Seen through the windows of a quadcopter's motor pod, this bright part hides and covers the reduction gear, and it hangs from the pod's cover. With heights from the pod's joint plane and x pointing outboard from the rotor axis, the gear is 30.7 mm across from 8.2 to 12.2 mm with a turning hub of 7.6 mm that rises to 21 mm, and a 6 mm pinion stands at x -17.5 with its top at 13 mm, between the heads of the motor's two screws, which are 4 mm across at x -17.5, y ±6.15 and reach up to 9.2 mm; the cover offers two 2.1 mm sockets at x 5, y ±8 whose faces are at 18 mm, and a hole for a 2 mm screw from above at x -10.3 with its face at 19.1 mm. The windows show heights of 10 to 14.2 mm and limit the radius to 17.2 mm, and 240,000 are needed a year.

The part has to look like metal, weigh little and clear a spinning gear. ABS takes chrome plating well and moulds to a thin cap.

The cap is 33.8 mm across at the top, from 8.4 to 13.8 mm high, with walls of about 1 mm. That leaves 31.9 mm inside, 0.6 mm all round the gear. A 9.6 mm hole gives the hub about 1 mm of clearance.

The pinion would foul both roof and skirt, and the motor's screw heads would foul the skirt, so a notch 59° wide is cut through them down to a radius of 13.5 mm. The screw heads set its width, the pinion its depth. Its sides lean 3.5°, which lets the two mould halves shut on each other there without a slide.

Two stepped posts with 1.9 mm pins locate the cap in the cover, and a third post takes the screw. Five holes of 4.6 mm pierce the roof.

The model, in CadQuery:

```python
"""Rotor trim."""

from math import cos, degrees, radians, sin, tan
import cadquery as cq

SHUT_OFF = 3.5  # degrees by which an edge leans where the mould's halves shut on each other
TRIM_SCREW = (-10.3, 0)
TRIM_POST = 19.1
TRIM_R, TRIM_Z, TRIM_WALL = 17, (8.4, 13.8), 1
TRIM_PINS, TRIM_PIN_D, TRIM_PIN_Z = [(5, 8), (5, -8)], 1.9, (18, 20.3)
TRIM_NOTCH = (13.5, 59)  # inner radius and degrees at the top
TRIM_VENTS = (10.3, 4.6, (0, 100, 140, -100, -140))  # circle radius, diameter, degrees
PILOT_D = 1.6
BOSS_D = 4.4
GEAR_HUB_D = 7.6


def polar(radius, angle):
    return radius * cos(radians(angle)), radius * sin(radians(angle))


def bosses(places, d, root, tip, draft=0.6):
    """Round bosses or core pins from root to tip, d across at the tip."""
    height = abs(tip - root)
    big = d / 2 + height * tan(radians(draft))
    cone = cq.Solid.makeCone(big, d / 2, height, dir=cq.Vector(0, 0, 1 if tip > root else -1))
    return (
        cq.Workplane("XY", origin=(0, 0, root))
        .pushPoints(places)
        .eachpoint(lambda loc: cone.moved(loc), True)
    )


def holes(places, d, start, end):
    return cq.Workplane("XY", origin=(0, 0, start)).pushPoints(places).circle(d / 2).extrude(end - start)


def pilots(places, mouth, floor):
    """Cored holes for screws that form their own thread; they have their size halfway down."""
    return bosses(places, PILOT_D - abs(floor - mouth) * tan(radians(0.6)), mouth, floor)


def sector(inner, outer, arc, z=0):
    a, b = ([polar(radius, t) for t in (-arc / 2, 0, arc / 2)] for radius in (inner, outer))
    return (
        cq.Workplane("XY", origin=(0, 0, z))
        .moveTo(*a[0])
        .threePointArc(a[1], a[2])
        .lineTo(*b[2])
        .threePointArc(b[1], b[0])
        .close()
        .val()
    )


def trim_room():
    low, high = TRIM_Z
    room = bosses([(0, 0)], 2 * (TRIM_R - TRIM_WALL) - 0.1, low, high - TRIM_WALL)
    return room.faces(">Z").edges().fillet(0.3)


def trim_notch():
    """Room for the pinion and the heads of the motor's screws."""
    low, high = TRIM_Z
    inner, arc = TRIM_NOTCH
    lean = (high - low) * tan(radians(SHUT_OFF))
    notch = cq.Solid.makeLoft(
        [sector(inner + lean, 20, arc - 2 * degrees(lean / inner), low), sector(inner, 20, arc, high)],
        True,
    )
    return cq.Workplane(obj=notch).rotate((0, 0, 0), (0, 0, 1), 180)


low, high = TRIM_Z
circle, vent, angles = TRIM_VENTS
result = (
    bosses([(0, 0)], 2 * TRIM_R - 0.2, low, high)
    .faces(">Z").edges().fillet(0.9)
    .cut(trim_room())
    .cut(trim_notch())
    .cut(holes([(0, 0)], GEAR_HUB_D + 2, low, high))
    .cut(holes([polar(circle, angle) for angle in angles], vent, low, high))
    .union(bosses([TRIM_SCREW], BOSS_D - 0.2, high, TRIM_POST))
    .cut(pilots([TRIM_SCREW], TRIM_POST, high - TRIM_WALL))
    .union(bosses(TRIM_PINS, 3.2, high, TRIM_PIN_Z[0]))
    .union(bosses(TRIM_PINS, TRIM_PIN_D, *TRIM_PIN_Z))
)
```
